Four of these hold the hand rim on each large wheel of a wheelchair, and both wheels together make 2,400 a year. The wheel's rim has an inner face 18 mm wide at a radius of 207.5 mm, with an M5 screw pointing to the axle at its middle; the hand rim is an aluminium tube of 19 mm, bent to a 213 mm centre radius, 44 mm outboard of that screw. A rider climbing a ramp pushes along the rim with about 90 N, and the joint to the tube is welded while the one at the wheel must come apart.

At 2,400 a year the part should need no bending, so I look for a flat one. The rim's inner face and the underside of the hand rim lie at nearly the same radius, and a straight strip reaches from one to the other.

It is laser-cut from 3 mm 6061-T6, the same kind of alloy as the tube it is welded to. At 16 mm wide it sits on the curved rim by its two edges with only 0.15 mm of gap in the middle, so the screw pulls it down firmly.

From the screw it runs 36.25 mm outboard. There its upper edge just meets the tube, 5.5 mm below the tube's axis, and the opening underneath takes the weld. Towards the other side it ends 10 mm past the screw, with rounded corners.

If one tab took the whole 90 N, it would see 90 x 44 = 4.0 N m across its width, or about 32 MPa at the 5.5 mm hole. It is much weaker radially, where the closed hoop makes all four work together.

CAD program (OpenSCAD, mm):

```openscad
// Rim tab.

$fn = 96;

LIGHT_D = 19;
RIM_R = 207.5;  // radius of the rim's inner face
HAND_R = 213;
HAND_OUT = 44;
TAB_W = 16;
TAB_T = 3;

TAB_END = HAND_OUT - sqrt(pow(LIGHT_D / 2, 2) - pow(HAND_R - RIM_R, 2));

eps = 0.01;
corner_r = 3;
hole_d = 5.5;

module outline() {
    hull() {
        for (y = [-1, 1])
            translate([-10 + corner_r, y * (TAB_W / 2 - corner_r)])
                circle(r = corner_r);
        translate([0, -TAB_W / 2])
            square([TAB_END, TAB_W]);
    }
}

module rim_tab() {
    difference() {
        linear_extrude(height = TAB_T)
            outline();
        translate([0, 0, -eps])
            cylinder(d = hole_d, h = TAB_T + 2 * eps);
    }
}

rim_tab();
```
